Please design the wall behind the work area of a benchtop robot, 150 a year. It keeps splashes out of the wiring space at the rear and holds four sockets for devices on the deck. Labware stands up to 150 mm above the table.

In mm, x from the centre, y from the cabinet's front, z from the bench:

- Side frames: inner faces at x = ±434, M4 threads at y 590, z 320 and 440.
- Table: top at z 272; its rear flange has its back face at y 567, reaches down to z 247 and is sealed to the panel.
- Rear cover: inner face at y 618.
- Gantry: needs the space above z 560.
- Two D-sub 9 sockets at x 306, z 351 and 377, with posts 25 apart.
- Two USB-A sockets at x 358, same heights, shell 14.5 x 7.2, M3 screws 28 apart.
- Device cords leave at x 333, z 328, through a slot 110 x 30 in the rear cover.

A USB plug may push with 35 N. Expect wiping with 70% ethanol.

A wide wall with many openings, at 150 a year, is a job for the laser and the brake: 2 mm aluminium 5052, powder coated against ethanol.

The wall rises to z = 466, which is 194 mm above the table and 44 mm above the tallest labware. Its lower edge goes 22 mm below the table's top, behind the rear flange, so the sealant has an overlap and splashes run down in front of it.

The top folds back by 50 mm and ends 1 mm from the rear cover. It stiffens the long edge and roofs the sockets' leads against drips from the gantry. The side flanges, 35 mm deep, take the screws to the frames. The USB sockets sit 76 mm from the right one, which supports the sheet when a plug is pushed in. The panel measures 867 mm over these flanges: 868 mm, exactly the space between the frames, would leave nothing for the powder coat or the brake's tolerance. The screws draw the flanges to the frames.

Openings of 15.5 x 8 mm clear the USB shells by 0.5 mm at the sides and 0.4 mm above and below; the D-sub ones are 19 x 11 mm. Cords pass through a slot of 88 x 20 mm with round ends, which has no corners to catch them.

Only 46 mm above the table, a bare cord slot would let splashes into the wiring space. A cover of 1.5 mm EPDM, 100 x 30 mm, is therefore glued on behind and slit lengthwise for 80 mm to pass the cords. The wall has no openings but those for the sockets, the cords and the screws, since any other would be a leak. The model below is the panel alone, without the rubber cover.

The model, in build123d:

```python
"""Back panel."""

from build123d import *

RIGHT = (1, 0, 0)
FRONT = (0, -1, 0)
BACK = (0, 1, 0)
DOWN = (0, 0, -1)
SIDES, CUT = (-1, 1), Mode.SUBTRACT
UNDER = (Align.CENTER, Align.CENTER, Align.MAX)
CLEAR = {2.5: 2.9, 3: 3.4, 4: 4.5, 5: 5.5, 8: 9}  # clearance holes
DEPTH = 620
T, BEND = 2, 4  # sheet thickness and outside bend radius
INNER, PLATE = 434, 8
REAR = DEPTH - T
DECK_Z = 272
PANEL_Y = 567
PANEL_TOP = 466
PANEL_HOLES = [(590, 320), (590, 440)]
SERIAL_X, USB_X, PORT_ZS, SERIAL_PITCH, USB_PITCH, CORD_SLOT = 306, 358, (351, 377), 25, 28, (333, 328)
SERIAL_HOLES, USB_HOLES = ([(x + s * pitch / 2, z) for z in PORT_ZS for s in SIDES] for x, pitch in ((SERIAL_X, SERIAL_PITCH), (USB_X, USB_PITCH)))


def seat(point, way, across=None):
    """A place whose z axis points along way."""
    return Plane(point, x_dir=across, z_dir=way).location


def facing(y, points, way=FRONT):
    return [seat((x, y, z), way) for x, z in points]


def sideways(x, points, way=RIGHT):
    return [seat((x, y, z), way) for y, z in points]


def both(x, points, outward=1):
    return [p for s in SIDES for p in sideways(s * x, points, (s * outward, 0, 0))]


def drill(places, d, depth=PLATE):
    with Locations(*places):
        Cylinder(d / 2, depth, align=UNDER, mode=CUT)


def block(xs, ys, zs, mode=Mode.ADD):
    with Locations((sum(xs) / 2, sum(ys) / 2, sum(zs) / 2)):
        Box(*[abs(b - a) for a, b in (xs, ys, zs)], mode=mode)


def flange(start, end, inward, way, height, t=T):
    """A square bend of inside radius t and its flange, along the outside corner from start to end."""
    with BuildPart() as p:
        with BuildSketch(Plane(start, x_dir=inward, z_dir=Vector(inward).cross(Vector(way)))):
            with Locations((2 * t, 2 * t)):
                Circle(2 * t)
                Circle(t, mode=CUT)
            Rectangle(2 * t, 2 * t, align=Align.MIN, mode=Mode.INTERSECT)
            with Locations((0, 2 * t)):
                Rectangle(t, height - 2 * t, align=Align.MIN)
        run = Vector(end) - Vector(start)
        extrude(amount=run.length, dir=run.normalized())
    return p.part


def window(plane, points, w, h, radius, depth=PLATE):
    """Cuts rounded openings into the piece being built, to both sides of the plane."""
    with BuildSketch(plane) as s:
        with Locations(*points):
            RectangleRounded(w, h, radius) if 2 * radius < min(w, h) else SlotOverall(max(w, h), min(w, h), rotation=90 * (h > w))
    extrude(s.sketch, amount=depth, both=True, mode=CUT)


side = INNER - 0.5  # room for the powder coat and the brake's tolerance
w, low, plane = side - BEND, DECK_Z - 22, Plane.XZ.offset(-PANEL_Y)
with BuildPart() as p:
    block((-w, w), (PANEL_Y, PANEL_Y + T), (low, PANEL_TOP - BEND))
    add(flange((-w, PANEL_Y, PANEL_TOP), (w, PANEL_Y, PANEL_TOP), DOWN, BACK, REAR - PANEL_Y - 1))
    for s in SIDES:
        add(flange((s * side, PANEL_Y, DECK_Z), (s * side, PANEL_Y, PANEL_TOP - BEND), (-s, 0, 0), BACK, 35))
    window(plane, [CORD_SLOT], 88, 20, 10)  # a slit rubber cover is glued on behind
    window(plane, [(SERIAL_X, z) for z in PORT_ZS], 19, 11, 2)  # D-sub 9
    window(plane, [(USB_X, z) for z in PORT_ZS], 15.5, 8, 1)  # USB-A
    drill(facing(PANEL_Y, SERIAL_HOLES), 3.1)
    drill(facing(PANEL_Y, USB_HOLES), CLEAR[3])
    drill(both(INNER, PANEL_HOLES), CLEAR[4])

result = p.part
```
